A tube fitting needs 10,000 gripping rings a year, each biting into 12.7 ± 0.13 mm stainless tube of up to 200 HV so that 200 bar cannot push the tube out. In front lies a soft sealing ring; from its rear face, the datum, a recess 15.0 mm across narrows forwards at 45° to 12.85 mm. Behind lies the nut's silver-plated drive face, sloped at 75° to the axis, in a 16.5 mm counterbore with a 12.95 mm tube hole. Once the sealing ring has wedged, the nut pushes on for about 0.6 mm with an estimated 12 kN, turning as it does so. The tube is slid in from the nut's side while everything is slack. The ring sits outside the seals, in indoor air, and must not need grinding.

To bite tube of 200 HV the ring must be much harder. 17-4PH is turned complete in the solution-treated state and then aged to 38 HRC, about 370 HV; it changes size so little that no grinding follows. Deburring comes after ageing, which keeps the nose crisp.

The nose is 13.5 mm across over a 12.85 mm bore, so 0.33 mm thick, and enters the recess by 0.75 mm. Its outside slopes at 40° against the recess's 45°, so the tip touches first and is turned inward. Behind it a thin barrel, 14.5 mm across, can hinge. A 0.5 mm fillet joins it to the 16.0 mm flange, which starts 1.45 mm clear of the sealing ring, more than the 0.6 mm of travel.

The rear face slopes at 75° to lie flat on the nut. A 30° lead-in, 0.325 mm a side, guides the tube in when the ring sags by its 0.25 mm of play.

The model, in CadQuery:

```python
"""Back ferrule, the gripping ring.

z = 0 at its nose, which starts 0.75 in front of the sealing ring's rear face; +z points to the nut.
"""

from math import radians, tan
import cadquery as cq

INCH = 25.4
TUBE_D = INCH / 2  # takes 1/2 in tube to ASTM A269
TUBE_FIT_D = TUBE_D + 0.15  # the bore takes tube up to 0.13 oversize
FERRULE_D = 16.0  # flange
BACK_L = 3.8
BACK_NOSE_D, BACK_ANGLE = 13.5, 40  # in the last 0.6 of the nut's travel it bites the tube and lifts the sealing ring's tail
BARREL_D, BARREL_END, BARREL_R = 14.5, 2.2, 0.5  # the barrel hinges inward
HEEL_D, DRIVE_ANGLE = 13.8, 75  # drive faces of back ferrule and nut
ENTRY_D, ENTRY_ANGLE = 13.5, 30  # leads the tube into a ferrule that lies slack in the nut


def cone_length(d1, d2, angle):
    """Length of a cone between two diameters; the angle is to the axis."""
    return abs(d2 - d1) / 2 / tan(radians(angle))


BACK_OUTSIDE = [
    (BACK_NOSE_D, 0),
    (BARREL_D, cone_length(BACK_NOSE_D, BARREL_D, BACK_ANGLE)),
    (BARREL_D, BARREL_END),
    (FERRULE_D, BARREL_END),
    (FERRULE_D, BACK_L - cone_length(HEEL_D, FERRULE_D, DRIVE_ANGLE)),
    (HEEL_D, BACK_L),
]
ENTRY = [
    (ENTRY_D, BACK_L),
    (TUBE_FIT_D, BACK_L - cone_length(ENTRY_D, TUBE_FIT_D, ENTRY_ANGLE)),
]


def rim(part, d, z):
    """The circular edge of that diameter at that height."""
    return part.edges("%CIRCLE").filter(
        lambda e: abs(2 * e.radius() - d) + abs(e.Center().z - z) < 0.001
    )


ferrule = (
    cq.Workplane("XZ")
    .polyline([(d / 2, z) for d, z in BACK_OUTSIDE + ENTRY + [(TUBE_FIT_D, 0)]])
    .close()
    .revolve(360, (0, 0), (0, 1))
)

result = rim(ferrule, BARREL_D, BARREL_END).fillet(BARREL_R)
```
